An aerial mast stands on the boat's plastic deck, which is only 3.5 mm thick. Its round foot, 42 mm across and 4 mm thick at the flange, has three holes for M4 screws on a 31 mm circle, at 60, 180 and 300 degrees. We need the piece under the deck that takes those screws and keeps them from pulling through the skin.

Take the mast axis as datum. The deck's inner face is flat over a width of 44 mm there. A cable gland's nut leaves 25 mm of free radius. A branch may push the aerial sideways with 50 N, 268 mm above the deck. Nobody can hold a spanner inside once the boat is closed. The bay is damp. Quantity: 120 a year.

The push makes 50 x 268 = 13.4 N m at the deck. If the foot tips over its edge on the side away from a single screw, that screw takes most of it: 13,400 x 36.5 / (36.5² + 2 x 13.25²) = 290 N.

One ring with all three threads answers both needs. It spreads the pull over the skin, and no loose nuts have to be held from inside. The ring itself is bedded on the deck's inner face in polyurethane sealant before the boat is closed, so that it doesn't drop when all three screws are out. Its diameter of 44 mm uses the full width of the flat and stays 3 mm clear of the free radius.

At 4 mm thick it gives an M4 thread nearly six turns, enough for 290 N in aluminium 5052-H32. The outline and the 16 mm middle hole are cut by laser; the threads are then drilled and tapped in a jig, which keeps them on the foot's pattern. Anodising protects it in the damp bay.

The model, in CadQuery:

```python
"""Mast ring."""

import cadquery as cq

MAST_FOOT_D, MAST_BOLTS, MAST_RING_THICK = 42, 31, 4

ring = (
    cq.Workplane("XY")
    .circle((MAST_FOOT_D + 2) / 2)
    .circle(16 / 2)
    .extrude(MAST_RING_THICK)
)

bolt_holes = (
    cq.Workplane("XY")
    .polarArray(MAST_BOLTS / 2, 60, 360, 3)
    .circle(4 / 2)
    .extrude(MAST_RING_THICK)
)

result = ring.cut(bolt_holes)
```
